A small drive wheel on a floor robot needs a shaft that takes torque from a gear and carries the wheel outside the gear case. From the shaft's inner end, a plain bush with a 6.04 mm bore reaches to 4.5 mm. A gear with a 5.98 mm bore fills 4.7 to 18.1, and a bush with an 8.04 mm bore 18.3 to 23.3. The wheel's hub begins at 25, its hole is 8.12 mm in diameter with two flats 6.12 apart, its closed floor lies at 37, and the tyre's middle at 32.5. The wheel must slide on by hand and be held by one M3 × 8 screw through 2.8 mm of floor and washer. Torque peaks at 0.6 N m, and the tyre carries 25 N. Two per robot make 160,000 a year.

At 160,000 a year this is a job for bar automatics, so I choose free-cutting steel. The shaft is 37 mm long and has two steps: 5.96 mm for the inner bush, 6 mm from 4.7 for the gear, and 8 mm from 18.1 outward. The gear is pressed on until it meets the shoulder at 18.1, which sets its place without a gauge. But it comes on from the inner end, and a running surface of 6 mm, 0.02 mm larger than its bore, would be scored on the way. So the first 4.7 mm, up to the gear's face, are turned down to 5.96 mm: the gear passes them freely, and the bush has 0.08 mm of play. A knurl under the gear helps to carry the peak, 600 / 3 = 200 N at the surface.

The 8 mm end is there for the overhang. From the outer bush's middle to the tyre's is 11.7 mm, so 25 N bends it with 293 N mm, only 6 MPa. Two milled flats, 6 mm apart and 12.5 long, drive the wheel, and leave the hub free to slide on. The end is tapped M3, 8 deep; the screw engages by 5.2 mm. Chamfers of 0.5 lead both ends in.

The part in FreeCAD (millimetres):

```python
"""Axle. The output gear is pressed up to the shoulder, and two flats drive the wheel. The knurl under the gear is drawn plain"""

import FreeCAD as App
import Part
from FreeCAD import Vector

SINK = 1  # the inner bush begins at this height in the gear case, and the shaft at AXLE_Z
JOURNAL_D = 6
RUNNING_D = JOURNAL_D - 0.04  # in the inner bush; the gear's bore of 5.98 passes over it freely
AXLE_D = 8
AXLE_FLATS = 6
BUSH_L = 5
OUTPUT_Z = 13.5

OUTER_BUSH_Z = OUTPUT_Z + 6.3
OUTPUT_HUB = (SINK + BUSH_L + 0.2, OUTER_BUSH_Z - 0.2)
AXLE_Z = 1.5
AXLE_L = 37
FLAT_L = 12.5
AXLE_TAP = 8
AXLE_CHAMFER = 0.5
RUNNING_L = OUTPUT_HUB[0] - AXLE_Z  # up to the gear's face
JOURNAL_L = OUTPUT_HUB[1] - AXLE_Z

axle = Part.makeCylinder(RUNNING_D / 2, RUNNING_L)
axle = axle.fuse(Part.makeCylinder(JOURNAL_D / 2, JOURNAL_L - RUNNING_L, Vector(0, 0, RUNNING_L)))
axle = axle.fuse(Part.makeCylinder(AXLE_D / 2, AXLE_L - JOURNAL_L, Vector(0, 0, JOURNAL_L)))
axle = axle.removeSplitter()

ends = [e for e in axle.Edges if e.CenterOfMass.z < 0.01 or e.CenterOfMass.z > AXLE_L - 0.01]
axle = axle.makeChamfer(AXLE_CHAMFER, ends)

flat_depth = AXLE_D - AXLE_FLATS / 2
for x in (AXLE_FLATS / 2, -AXLE_D):
    axle = axle.cut(Part.makeBox(flat_depth, 2 * AXLE_D, FLAT_L, Vector(x, -AXLE_D, AXLE_L - FLAT_L)))

tap = Part.makeCylinder(1.5, AXLE_TAP, Vector(0, 0, AXLE_L - AXLE_TAP))
tap = tap.fuse(Part.makeCylinder(1.25, 1.5, Vector(0, 0, AXLE_L - AXLE_TAP - 1.5)))
tap = tap.fuse(Part.makeCone(0, 1.25, 0.75, Vector(0, 0, AXLE_L - AXLE_TAP - 2.25)))
axle = axle.cut(tap)

result = axle.removeSplitter()
Part.show(result)
```
